A 400 W servo motor turns the forearm of a welding robot through a first pair of spur gears, and the motor's gear is wanted. Its mate has 74 teeth of module 1, is 10 mm wide and runs 50 mm away; the motor's shaft is 14 mm thick with a 5 mm key, and offers 12 mm of length beyond its shoulder. Torque is 1.3 N m, at peaks 2.5, at up to 4,900 rpm in grease. A 26:1 stage follows, so a little play does no harm. The need is 100 a year.

Centres of 50 mm and a mate of 74 teeth leave 2 × 50 − 74 = 26 teeth. The root then lies at a radius of 11.75 mm and the keyway's corners at 9.65, so 2.1 mm of metal remains between them.

The gear is 12 mm wide and uses the whole shaft end, 2 mm more than its mate. The peak of 2.5 N m gives 2.5 / 0.013 = 192 N at the teeth. Over the shared 10 mm, with a form factor of 0.35, that is 55 MPa at the root. Strength is no problem, but wear at 4,900 rpm is, so it is hobbed from 16MnCr5 and case-hardened.

The bore has 0.04 mm of play for retaining compound beside the key, and no screw is needed. Each tooth is thinned by 0.035 mm, so that the pair can't bind; the 26:1 stage makes that play negligible.

CAD program (CadQuery, mm):

```python
"""J4 pinion."""

import math
import cadquery as cq

LEAD_IN = 0.5
SLIP = 0.04

# J4 pinion
MODULE = 1
TEETH = 26
WIDTH = 12
BORE = 14 + SLIP
KEY = 5
BACKLASH = 0.035  # what is taken off each tooth's thickness

KEY_RISE = {3: 1.4, 4: 1.8, 5: 2.3, 6: 2.8, 10: 3.3}  # DIN 6885: depth of the keyway in the hub


def polar(radius, angle):
    return (radius * math.cos(math.radians(angle)), radius * math.sin(math.radians(angle)))


def half_tooth(r):
    """Half the angle that an involute tooth of 20 degrees takes at a radius."""
    pitch = MODULE * TEETH / 2
    base = pitch * math.cos(math.radians(20))
    involute = lambda r: math.tan(math.acos(base / r)) - math.acos(base / r)
    return 90 / TEETH + math.degrees(involute(pitch) - involute(max(r, base)) - BACKLASH / 2 / pitch)


def teeth():
    """An involute wheel of 20 degrees, with a tooth on +x."""
    pitch = MODULE * TEETH / 2
    base, tip, root = pitch * math.cos(math.radians(20)), pitch + MODULE, pitch - 1.25 * MODULE
    middle = (base + tip) / 2
    wheel = cq.Workplane("XY")
    for k in range(TEETH):
        low, high = [
            {r: polar(r, 360 * k / TEETH + side * half_tooth(r)) for r in (root, base, middle, tip)}
            for side in (-1, 1)
        ]
        wheel = wheel.moveTo(*low[root]) if k == 0 else wheel.lineTo(*low[root])
        wheel = (
            wheel.lineTo(*low[base])
            .threePointArc(low[middle], low[tip])
            .lineTo(*high[tip])
            .threePointArc(high[middle], high[base])
            .lineTo(*high[root])
        )
    return wheel.close()


r, w = BORE / 2, WIDTH
bore = (
    cq.Workplane("XZ")
    .polyline([(0, 0), (r + LEAD_IN, 0), (r, LEAD_IN), (r, w - LEAD_IN), (r + LEAD_IN, w), (0, w)])
    .close()
    .revolve(360, (0, 0, 0), (0, 1, 0))
)
keyway = cq.Workplane("XY").box(r + KEY_RISE[KEY], KEY, w, centered=(False, True, False))

result = teeth().extrude(w).cut(bore).cut(keyway)
```
